This is half of a welding turntable's work face. A second one, turned 180°, is welded to it along the diameter. We need 40 a year.

Angles count from the half's middle, radii from the table's axis, in mm.
- The ribbed frame below reaches radius 1,370 and has a 620 opening.
- It has 40 wide slots from radius 490 to 1,292: radial at 0° and ±80°, and in pairs offset ±74 about ±45°. M16 T-nuts to DIN 508, size 22, run in them and bear under the face.
- M12 screws come up from it at radius 520 (±17.5°, ±72°), and at 980 and 1,270 (±10°, ±30°, ±60°, ±70°, ±88°), reaching 14 into the face.
- Between frame and face lies a bed of resin, 5 thick on average, with a steel stop 28 across round each screw. Bed and stops take up the frame's warp.

Flanges up to 2,200 across are clamped and centred on it. A 200 square foot may press with 635 kN. Expect spatter. Cutting tables take 2,000 across; the grinder removes 0.5.

The face spreads heavy feet over the frame's ribs and holds the T-nuts, so I want thick plate: 31.75 S355, which leaves 31.25 after grinding. Under the 635 kN foot I estimate about 330 MPa at a slot's inner end. That is close to yield and has to be tested.

A half disc of radius 1,400 fits the cutting table, and puts metal beyond the clamps of a 2,200 flange. Plasma cuts the outline and the slot mouths together. The mouths are 23 wide, so that a torch-cut edge still passes the nut's 21.7 tongue, and leave 8.5 of lip on each side over the 40 slots. Each ends in a 60 hole where nuts drop in.

The M12 threads are 22 deep from below. They leave 9 of metal above, so the work surface stays closed. Seven centring rings, 140 apart and 0.3 deep, are cut after grinding.

The model, in CadQuery:

```python
"""Face plate. Half of the face: the cutting table takes 2,000 across, so two halves are butt welded"""

import math
import cadquery as cq

GRINDING_STOCK = 0.5  # on the work face, which is screwed flat onto the finished frame and so takes none of its warp; the shop has no vertical lathe
TABLE_R, OPENING_R, FACE_STOCK = 1400, 310, 31.75
FACE_T = FACE_STOCK - GRINDING_STOCK
SLOT_W = 23
SLOT_FROM, SLOT_TO, SLOT_ENTRY_D = 490, 1292, 60
PAIR_OFFSET = 74
HALF_SLOTS = [(0, 0), (80, 0), (-80, 0), *[(a, side * PAIR_OFFSET) for a in (45, -45) for side in (-1, 1)]]  # angle, sideways offset
MARK_RADII, MARK_W, MARK_DEEP = range(415, 1300, 140), 3, 0.3  # centring rings, cut about the table's axis once the face is ground
FACE_SCREW_D = 12
FACE_TAP_DEEP = 22
FACE_SCREW_ROWS = {520: (17.5, 72), 980: (10, 30, 60, 70, 88), 1270: (10, 30, 60, 70, 88)}  # radius, and angles to each side; all in bays that a straight driver reaches


def polar(r, angle):
    return r * math.cos(math.radians(angle)), r * math.sin(math.radians(angle))


HALF_SCREWS = [(r, side * a) for r, angles in FACE_SCREW_ROWS.items() for a in angles for side in (-1, 1)]  # radius, angle
FACE_TAPS = [polar(r, a) for r, a in HALF_SCREWS]


def keyhole_slot(width, height):
    slot = (
        cq.Workplane("XY")
        .center((SLOT_FROM + SLOT_TO) / 2, 0)
        .slot2D(SLOT_TO - SLOT_FROM + width, width)
        .extrude(height)
    )
    entry = cq.Workplane("XY").center(SLOT_TO, 0).circle(SLOT_ENTRY_D / 2).extrude(height)
    return slot.union(entry)


def half_disc(r, height):
    return (
        cq.Workplane("XY")
        .moveTo(0, -r)
        .threePointArc((r, 0), (0, r))
        .lineTo(0, OPENING_R)
        .threePointArc((OPENING_R, 0), (0, -OPENING_R))
        .close()
        .extrude(height)
    )


plate = half_disc(TABLE_R, FACE_T)

keyhole = keyhole_slot(SLOT_W, FACE_T)
for angle, offset in HALF_SLOTS:
    plate = plate.cut(keyhole.translate((0, offset, 0)).rotate((0, 0, 0), (0, 0, 1), angle))

plate = plate.cut(cq.Workplane("XY").pushPoints(FACE_TAPS).circle(FACE_SCREW_D / 2).extrude(FACE_TAP_DEEP))

for r in MARK_RADII:
    mark = (
        cq.Workplane("XZ")
        .polyline([(r, FACE_T - MARK_DEEP), (r + MARK_W, FACE_T + MARK_DEEP), (r - MARK_W, FACE_T + MARK_DEEP)])
        .close()
        .revolve(360, (0, 0, 0), (0, 1, 0))
    )
    plate = plate.cut(mark)

result = plate
```
